Drinks spilt on a serving robot run down into the open slot through which its lidar looks; this cover closes the chassis below that slot. Heights are from the floor, positions from midway between the drive wheels, y rearward. The skirt ends in a rim that rises inward from 212 to 215 mm and reaches 14 mm in from its outline (x ±246, y −280 to 375). In front the rim dips to 207 over a width of 158 mm at the top and 136 at the bottom. The lidar's view from 226 up must stay free. Six 19 mm columns pass through at (±82, −150), (±112, 140) and (±70, 300), two cables, together 12 mm across, at (−140, −62), and the lidar, 76 mm across, at (0, −215). The chassis plate's top is at 208, with M4 nuts at (±140, −110) and (±140, 180). The cables' grommet sits in a 20 mm hole in that plate; its head is 25 mm across and 2 high. 1,000 a year.

Water must not find an open edge. The lid's middle is flat, 222 mm high; its border falls outward all round and, but for the dip in front, overlaps the rim by 3 mm. The openings for columns, cables and lidar have kerbs 2.5 mm high and 2 mm thick, so water on the lid flows past them. The kerbs end at 224.5 mm, below the lidar's view.

The columns get 20.5 mm openings, 0.75 mm clear all round; the lidar's is 79 mm, the cables' 22. Over the dip the border runs forward as a roof above the rim, and from it a tongue hangs in front of the skirt, 2 mm clear of it. The tongue's wall reaches 3 mm past the dip's edge, down to 204. A tongue that filled the dip, flush with the skirt's front, would end 0.5 mm above the dip's edge, and water that runs down it could creep in through that slot. A gap of a few tenths would draw water up behind the wall, and the scatter of the lid's shrinkage alone can shift the wall by 0.5 mm.

So many kerbs and levels in one skin call for injection moulding, in ABS with a wall of about 3 mm. Kerbs and openings all point upward, so the tool needs no slides. The upright faces of the tongue in front lean by at least 1°; without draft they would scuff.

Four drafted wells lead down to the chassis plate. The screw heads sit at their bottom on 2.5 mm of plastic, and tightening them presses the lid on metal instead of bending its skin. The wells have no kerbs; the heads cover the holes at their bottom. The usual 4.5 mm holes would take up only 0.5 mm between the two farthest screws, 403 mm apart. ABS shrinks by 0.4 to 0.7 %, so that distance can come out 0.6 mm off: the holes are 5 mm, which takes up 1 mm, and the 7.6 mm heads still cover them.

The part in build123d (millimetres):

```python
"""Lid."""

from math import cos, radians, tan
from build123d import *

HEAVY = 3.04
WALL, COVER_WALL = 3, 2.5  # the lid's skin; the wells' floors and the tongue
CLEAR = {3: 3.4, 4: 4.5, 5: 5.5, 6: 6.6, 8: 9}  # clearance holes, ISO 273 medium
WIDE_CLEAR = 5  # for the lid's M4 screws, up to 403 apart, where the shrinkage can be 0.6 off
HALF, FRONT, CORNER_R, SEAM_Y = 246, -280, 108, 152
BACK = 375  # the skirt's flat back
SKIRT_PLAN = [(HALF - 1.3, FRONT, CORNER_R), (HALF, -SEAM_Y, 0), (HALF, SEAM_Y, 0), (HALF - 0.5, 200, 80), (89, BACK, 60)]  # right half: x, y, radius
RIM_Z = 215
NOTCH_TOP, NOTCH_FOOT, NOTCH_Z = 79, 68, 207
TONGUE_TOP, TONGUE_FOOT, TONGUE_Z = NOTCH_TOP + 5, NOTCH_FOOT + 1, NOTCH_Z - 3  # 3 past the notch's edge, square to it
TONGUE_GAP = 2  # to the skirt's front: too wide to draw water up
LID_Z0, LID_Z1, LID_INSET = RIM_Z + 0.2, 222, 11
KERB_H, KERB_T = 2.5, 2  # against spilt drinks, round the lid's openings
FLOOR_Z = 40
POST_L = 165
POST_D = 19
TOP_Z = FLOOR_Z + POST_L + HEAVY
POSTS = [(s * x, y) for x, y in ((82, -150), (112, 140), (70, 300)) for s in (-1, 1)]  # beside the castors and pivots that bear them, and behind the lidar's 240 degrees
LID_SCREWS = [(-140, -110), (140, -110), (-140, 180), (140, 180)]
TRUNK, GROMMET_HOLE = (-140, -62), 20  # the cables cross the lidar gap here
LIDAR_Y = -215
LIDAR_D = 76
LIDAR_WAY = LIDAR_D + 3  # the lidar comes out downward, on the camera's bracket
UP = (0, 0, 1)
AHEAD = (0, -1, 0)
ON_FLOOR = (Align.CENTER, Align.CENTER, Align.MIN)
CUT = Mode.SUBTRACT


def symmetric(half):
    return half + [(-x, y, r) for x, y, r in reversed(half)]


def turns(corners):
    """Each corner with the ways in and out of it."""
    spots = [Vector(x, y) for x, y, _ in corners]
    return [(p, (p - spots[k - 1]).normalized(), (spots[(k + 1) % len(spots)] - p).normalized(), corners[k][2]) for k, p in enumerate(spots)]


def inset(corners, by):
    moved = []
    for p, a, b, r in turns(corners):
        q = p + Vector(-a.Y - b.Y, a.X + b.X) * (by / (1 + a.dot(b)))
        moved.append((q.X, q.Y, r and max(r - (by if a.cross(b).Z > 0 else -by), 0.5)))
    return moved


def outline(corners, by=0):
    """The face inside the corners, drawn in by so much."""
    edges, ends = [], []
    for p, a, b, r in turns(inset(corners, by)):
        half = radians(a.get_angle(b)) / 2
        ends.append((p - a * r * tan(half), p + b * r * tan(half)))
        if r:
            edges.append(Edge.make_three_point_arc(ends[-1][0], p + (b - a).normalized() * r * (1 / cos(half) - 1), ends[-1][1]))
    edges += [Edge.make_line(ends[k - 1][1], start) for k, (start, _) in enumerate(ends) if (start - ends[k - 1][1]).length > 1e-6]
    face = Face(Wire(edges))
    return face if face.normal_at().Z > 0 else -face


def sections(corners, rows, plane=Plane.XY):
    """The outline at each (height, inset), for a drafted loft."""
    return [plane.offset(z) * outline(corners, by) for z, by in rows]


def pins(spots, start, end, mode=Mode.ADD, plane=Plane.XY):
    """A boss, or with CUT a hole, at each spot, from (diameter, height) to a greater height."""
    (d0, z0), (d1, z1) = start, end
    with Locations(*[plane.location * Pos(x, y, z0) for x, y in spots]):
        if d0 == d1:
            Cylinder(d0 / 2, z1 - z0, align=ON_FLOOR, mode=mode)
        else:
            Cone(d0 / 2, d1 / 2, z1 - z0, align=ON_FLOOR, mode=mode)


def holes(spots, d, z0=-10, z1=10, plane=Plane.XY):
    pins(spots, (d, z0), (d, z1), CUT, plane)


def screw_wells(spots, z0, z1, thread, plane=Plane.XY, hole=None):
    """Drafted wells from a cover's face at z1 down to the plate at z0."""
    d, draft = 2 * thread + 3, (z1 - z0) * 0.02
    pins(spots, (d + 4, z0), (d + 4 + draft, z1 - 1), plane=plane)
    pins(spots, (d, z0 + COVER_WALL), (d + draft, z1 + 1), CUT, plane)
    holes(spots, hole or CLEAR[thread], z0 - 1, z0 + COVER_WALL + 1, plane)


def facing(point, way):
    """A place whose z points that way; on an upright face its y points up."""
    way = Vector(way).normalized()
    across = Vector(UP).cross(way)
    return Plane(point, across if across.length > 1e-6 else (1, 0, 0), way).location


PLAN = symmetric(SKIRT_PLAN)
FRONT_FACE = facing((0, FRONT, 0), AHEAD)

face, z0, z1 = Plane(FRONT_FACE), LID_Z0, LID_Z1
with BuildPart() as lid:
    loft(sections(PLAN, [(z0, LID_INSET), (z0 + 2, LID_INSET + 0.3), (z0 + 4.5, LID_INSET + 5), (z1, 40)]), ruled=True)
    loft(sections(PLAN, [(z0 - 1, LID_INSET + WALL), (z0 + 1.7, LID_INSET + 6), (z1 - WALL, 40.5)]), ruled=True, mode=CUT)
    with BuildPart():  # a roof over the skirt's notch under the lidar, and the tongue, whose faces lean by over 1 degree
        back, near, foot = FRONT + LID_INSET + WALL, FRONT - TONGUE_GAP, TONGUE_Z - 1
        far = near - COVER_WALL
        extrude(Plane.YZ * outline([(back, z0, 0), (back, z0 + WALL, 0), (far, z0 + COVER_WALL, 2), (far - 0.3, foot, 0), (near - 0.3, foot, 0), (near, z0, 0)]), 2 * NOTCH_TOP, both=True)
        extrude(face * outline(symmetric([(TONGUE_FOOT, TONGUE_Z, 9), (TONGUE_TOP, z0, 0), (TONGUE_TOP - 0.2, z1, 0)])), 30, both=True, mode=Mode.INTERSECT)
    screw_wells(LID_SCREWS, TOP_Z, z1, 4, hole=WIDE_CLEAR)
    for spots, d in ((POSTS, POST_D + 1.5), ([TRUNK], GROMMET_HOLE + 2), ([(0, LIDAR_Y)], LIDAR_WAY)):
        pins(spots, (d + 2 * KERB_T + 0.4, z1 - WALL + 0.3), (d + 2 * KERB_T, z1 + KERB_H))
        pins(spots, (d - 0.3, z0), (d, z1 + KERB_H), CUT)

result = lid.part
```
